- One of two legs that carry a waste-water tank above a robot's battery.
- Datum: top of the steel base plate, at mid-length of the leg, in the plane of the tank stand's outer side face; x along the leg, y outward, z up.
- Stand: its side flange, in the plane y 0, hangs from z 265 down to z 225 and runs at least from x -167 to 167.
- Base plate: clearance holes for M6 screws at x ±115, y 15.7. They can be reached only from below.
- The battery's fixing flange comes out to y -2.3. The hull's wall leaves room to y 40, but only to y 35.7 at the hull's mouth, through which tank and stand lift out. Length at most 340 mm.
- Load: 350 N down with the tank full; 37 N sideways on a 6 degree cross slope.
- Leaks and condensation. 600 a year.

There is little room between battery and hull, so the leg is a flat sheet on edge with its foot turned outward. It is laser cut from 2.66 mm S235 and bent once. The wall is 253 mm high and laps the stand's flange by 28 mm, where the two are welded.

Nobody can hold a nut in there. Two M6 clinch nuts sit in the foot, and the screws come up from below. Tank and stand can then lift out as one, to free the battery.

Two windows, 100 x 150 mm with 30 mm corners, take 0.6 kg out of each leg. They leave 134 mm of sheet in three posts. The weight puts 1 MPa on them. Sideways load is worse: 37 N over the full 253 mm is 9.4 N m, or 59 MPa in the posts, a quarter of the yield.

The leg is 334 mm long, which keeps it stiff when the robot brakes. It is powder coated after welding.

The part in build123d (millimetres):

```python
"""Stand leg. Screwed from below, so that tank and stand lift out once lid and hinges are off, and then the battery.
y counts from the robot's middle and z from the floor: the brief's datum lies at y 161.34, z 230."""

from build123d import *

Z = Vector(0, 0, 1)
SIDES = (-1, 1)  # towards the two ends of the leg
CUT = Mode.SUBTRACT
LIGHT = 1.9
MEDIUM = 2.66
STOUT = 3.42
HEAVY = 6.35
THICK = 7.94
SILL = 230
STAND_X = (398, 732)
STAND_HALF = 164
STAND_Z = 495
STAND_FOOT_Y = 177
STAND_BOLT_X = (450, 680)


def outline(points, r=0):
    """A polygon with corners of radius r; a third number is that corner's own radius."""
    with BuildSketch() as sketch:
        Polygon(*[p[:2] for p in points], align=None)
        for p in points:
            if radius := p[2] if len(p) > 2 else r:
                fillet(sketch.vertices().sort_by_distance((*p[:2], 0))[0], radius)
    face = sketch.sketch.face()
    return face if face.normal_at().Z > 0 else -face


def oblong(w, h, r=0):
    """A rectangle with corners of radius r, or with round ends if r is None."""
    with BuildSketch() as sketch:
        if r is None:
            SlotOverall(max(w, h), min(w, h), rotation=90 * (h > w))
        elif r:
            RectangleRounded(w, h, r)
        else:
            Rectangle(w, h)
    return sketch.sketch.face()


def folded(path, t, radius):
    """The section of a sheet that lies to the left of path, with bends of an inner radius, or of one for each."""
    points = [Vector(p) for p in path]
    ways = [(b - a).normalized() for a, b in zip(points, points[1:])]
    near, far = [(*path[0], 0)], [(*tuple(points[0] + Z.cross(ways[0]) * t)[:2], 0)]
    for p, a, b, r in zip(points[1:], ways, ways[1:], radius if isinstance(radius, list) else [radius] * len(path)):
        left, q = a.cross(b).Z > 0, p + Z.cross(a + b) * (t / (1 + a.dot(b)))
        near.append((p.X, p.Y, r + t * left))
        far.append((q.X, q.Y, r + t * (not left)))
    return outline(near + [(*path[-1], 0), (*tuple(points[-1] + Z.cross(ways[-1]) * t)[:2], 0)] + far[::-1])


def raised(face, span, place=Location(), mode=Mode.ADD, taper=0):
    """Extrudes a sketch between two heights of a place."""
    return extrude(place * Pos(0, 0, span[0]) * face, span[1] - span[0], dir=Plane(place).z_dir, taper=taper, mode=mode)


def across(face, y, mode=Mode.ADD):
    """Extrudes a side view (x, z) between two values of y."""
    return raised(face, (-y[1], -y[0]), Plane.XZ.location, mode)


def along(face, x, mode=Mode.ADD):
    """Extrudes an end view (y, z) between two values of x."""
    return raised(face, x, Plane.YZ.location, mode)


def boss(d, span, places=(Location(),), mode=Mode.ADD):
    """Cylinders between two heights of each place, or of each point (x, y)."""
    places = [p if isinstance(p, Location) else Pos(*p) for p in places]
    add([p * Pos(0, 0, min(span)) * Solid.make_cylinder(d / 2, abs(span[1] - span[0])) for p in places], mode=mode)


def bore(d, span, places=(Location(),)):
    boss(d, span, places, CUT)


CLINCH = {4: (5.4, 7.9, 2), 5: (6.4, 8.7, 2), 6: (8.7, 11, 4)}  # thread: shank, body, height
BEND_R = {LIGHT: 2, MEDIUM: 3, STOUT: 4, HEAVY: 8, THICK: 10}
STAND_MID = sum(STAND_X) / 2

y, half = STAND_HALF - MEDIUM, STAND_X[1] - STAND_MID
with BuildPart() as p:
    along(folded([(y, STAND_Z - 12), (y, SILL), (STAND_FOOT_Y + 10, SILL)], MEDIUM, BEND_R[MEDIUM]), (-half, half))
    for s in SIDES:
        across(Pos(s * half / 2, 350) * oblong(100, 150, 30), (0, 200), CUT)
    bore(CLINCH[6][0], (SILL - 1, SILL + 4), [(x - STAND_MID, STAND_FOOT_Y) for x in STAND_BOLT_X])

result = p.part
```
